This block holds a drone's slung load until a servo draws a pin. Origin on the pin's axis: x along the pin, z up.

- Tray: underside at z = 24. M4 screws come down at (-9, -4), (-9, 15), (10, -4), (10, 15) and (55, -2).
- Chain link: 4 mm wire, 16 mm wide, in the yz plane at x = 0. It needs room to swing and must be easy to line up by feel.
- Pin: 6 mm, its tip at x = -7.5 with a taper 1.5 mm long, in three bushes 8 mm outside and 6 long, starting at x = -9.2, 3.2 and 14.2. Its 14 mm collar lies from x = 21 to 31 and moves 11 mm toward +x.
- Servo: ears against y = 22, M3 screws at x = 16.85 and 66.35, z = -2.25 and 7.75. Its body fills x = 21.4 to 61.8, its crank reaches in to y = 8, and the crank's 3 mm pin goes on to y = 3.6 and works in the collar.

Load: 200 N, proof 600 N, downward. Rain and dust. 120 a year.

The three bushes must stay in line under load and the servo must keep its place to the pin, so one block holds them all. It is milled from 6061, 87 x 33 x 33 mm.

A 6 mm slot across the pin takes the link, with a cheek on each side, so the pin is held at both ends of the load. At 600 N each cheek carries about 300 N. The bush at x = 3.2 bears on its whole seat of 8 x 6 mm, or 6 MPa. The one at x = -9.2 holds only 2.8 mm of the pin's full diameter, so its seat takes about 13 MPa there, still little for 6061. Four of the M4 screws stand round this clevis, close to the load; the fifth holds the servo's end.

The slot ends in a pocket 17 mm wide and 8 mm above the pin's axis. A link pushed home stops there 1 mm above its hanging place, with its eye open to the pin. Lower down the slot runs out on one side, so that the link can swing.

Beyond the clevis the underside is cleared for the collar, and a window lets servo and crank in. One 8 mm H7 bore takes all the bushes. The block is anodised.

The model, in build123d:

```python
"""Release housing."""

import math
from build123d import *

LEAD_IN = 0.4  # chamfer at the mouth of a close fit
RELEASE_DROP = 24
CLEVIS_W = 6
PIN_BUSH_D = 8
CRANK_R = 5.5
CRANK_SWING = 180
PIN_STROKE = 2 * CRANK_R * math.sin(math.radians(CRANK_SWING / 2))
COLLAR_X = 21
GROOVE_X = 26
SERVO_X, SERVO_Y, SERVO_Z = GROOVE_X + PIN_STROKE / 2, 22, CRANK_R / 2  # the output's axis, and the face of the ears
SERVO_EARS = [(SERVO_X + x, SERVO_Z + z) for x in (-14.65, 34.85) for z in (-5, 5)]  # standard servo, 49.5 x 10
RELEASE_SCREWS = [(-9, -4), (-9, 15), (10, -4), (10, 15), (55, -2)]
CHAIN_W = 16
X = (1, 0, 0)


def outline(points, plane=Plane.XY):
    """A closed polygon; a point's third number rounds that corner."""
    with BuildSketch(plane) as sketch:
        with BuildLine():
            Polyline(*[p[:2] for p in points], close=True)
        make_face()
        for point in points:
            if len(point) > 2:
                fillet(sketch.vertices().sort_by_distance(point[:2])[0], point[2])
    return sketch.sketch


def span(x0, x1, y0, y1, z0, z1):
    return Solid.make_box(x1 - x0, y1 - y0, z1 - z0, Plane((x0, y0, z0)))


def rod(d, start, way, length):
    return Solid.make_cylinder(d / 2, length, Plane(start, z_dir=way))


def lead_in(d, mouth, way, size=LEAD_IN):
    """The chamfer of a hole that goes that way from its mouth."""
    return Solid.make_cone(d / 2 + size, d / 2 - size, 2 * size, Plane(mouth, z_dir=way))


HOUSING_X, HOUSING_Y, HOUSING_LOW, HOUSING_WEB = (-15, 72), (-11, SERVO_Y), -9, 9
SERVO_WINDOW = (COLLAR_X - 0.3, SERVO_X + 31, 5)  # from x, to x, from y
CLEVIS_TOP, CLEVIS_Y = 8, CHAIN_W / 2 + 0.5  # pushed home in this pocket, the link lies with its eye on the pin's line
SWING_TOP, SWING_Y = 1, 15  # below the pocket the link has room to swing
RELEASE_TAP, SERVO_TAP, COLLAR_WAY = 10, 7, 11


def release_housing_plan():
    (x0, x1), (y0, y1), (w0, w1, wy) = HOUSING_X, HOUSING_Y, SERVO_WINDOW
    return outline([(x0, y0, 3), (x1, y0, 3), (x1, y1), (w1, y1), (w1, wy, 4.5), (w0, wy, 4.5), (w0, y1), (x0, y1, 3)])


(x0, x1), (y0, y1), w0 = HOUSING_X, HOUSING_Y, SERVO_WINDOW[0]
with BuildPart() as housing:
    extrude(Pos(0, 0, HOUSING_LOW) * release_housing_plan(), amount=RELEASE_DROP - HOUSING_LOW, dir=(0, 0, 1))
    add(span(w0, x1, y0, COLLAR_WAY, HOUSING_LOW, HOUSING_WEB), mode=Mode.SUBTRACT)  # way for the pin's collar
    with BuildSketch(Plane.XY.offset(HOUSING_LOW)):
        with Locations((0, SWING_Y - 20)):
            SlotOverall(40, CLEVIS_W, rotation=90)
    extrude(amount=SWING_TOP - HOUSING_LOW, mode=Mode.SUBTRACT)
    with BuildSketch():
        SlotOverall(2 * CLEVIS_Y, CLEVIS_W, rotation=90)
    extrude(amount=CLEVIS_TOP, mode=Mode.SUBTRACT)
    add([rod(PIN_BUSH_D, (x0, 0, 0), X, w0 - x0), lead_in(PIN_BUSH_D, (x0, 0, 0), X)], mode=Mode.SUBTRACT)  # H7
    add([rod(4, (x, y, RELEASE_DROP), (0, 0, -1), RELEASE_TAP) for x, y in RELEASE_SCREWS], mode=Mode.SUBTRACT)
    add([rod(3, (x, y1, z), (0, -1, 0), SERVO_TAP) for x, z in SERVO_EARS], mode=Mode.SUBTRACT)

result = housing.part
```
